The robot's two castors sit on a rear axle that rocks 2 degrees each way, so that all wheels stay on the floor. You design its beam. Datum: the middle of the pivot, x sideways, y fore and aft, z up.

- A pivot boss, 18 mm in diameter and 70 mm long, passes through fore and aft.
- Castor seats meet the beam from below, their tops at z −15, from x 180 to 260 on each side. Bolt heads, 15 mm over corners, stand on them at x 189, y ±25.75.
- Rubber buffers of 25 mm diameter come down on the seats at x 218, and spring plungers at x 246.
- The battery's top is at z −25, out to x ±91.
- Chassis rails stand at y ±40.

One castor can push up with 380 N, touching the floor as far out as x 250. Indoor use, 12 robots a year.

The beam has to be stiff in bending yet slim between the bolt heads, which suggests square tube: 30 × 30 × 2 mm, S235, sawn, drilled and welded to boss and seats, then powder-coated.

380 N at 250 mm gives 95 N m at the pivot. With the 18.2 mm boss hole taken out of both side walls, the stress there is about 56 MPa.

At 30 mm wide the tube passes the bolt heads with 3 mm to spare. Its underside is 10 mm above the battery, and a swing of 2 degrees uses about 3 mm of that at the battery's edge.

The length is 402 mm. Each end laps 21 mm onto its seat for the weld, and stops 4.5 mm short of the rubber buffer, so buffer and plunger land on the seat and not on the tube.

CAD program (build123d, mm):

```python
"""Axle beam."""

from build123d import *

CRUSH_PLAY = 0.2
BEAM = 30
BEAM_WALL = 2
BEAM_R = 4
BEAM_L = 402
PIVOT_BOSS_D = 18
UP = (0, 0, 1)
BACK = (0, 1, 0)


def at(x, y, z, way=UP):
    """A place whose z axis points the given way: a hole there runs along it."""
    return Location(Plane((x, y, z), z_dir=way))


def square_tube(size, wall, corner):
    with BuildSketch() as section:
        RectangleRounded(size, size, corner)
        RectangleRounded(size - 2 * wall, size - 2 * wall, corner - wall, mode=Mode.SUBTRACT)
    return section.sketch


PIVOT_BOSS_HOLE = PIVOT_BOSS_D + CRUSH_PLAY

with BuildPart() as beam:
    with BuildSketch(Plane.YZ):
        add(square_tube(BEAM, BEAM_WALL, BEAM_R))
    extrude(amount=BEAM_L / 2, both=True)
    with Locations(at(0, 0, 0, BACK)):
        Hole(PIVOT_BOSS_HOLE / 2)

result = beam.part
```
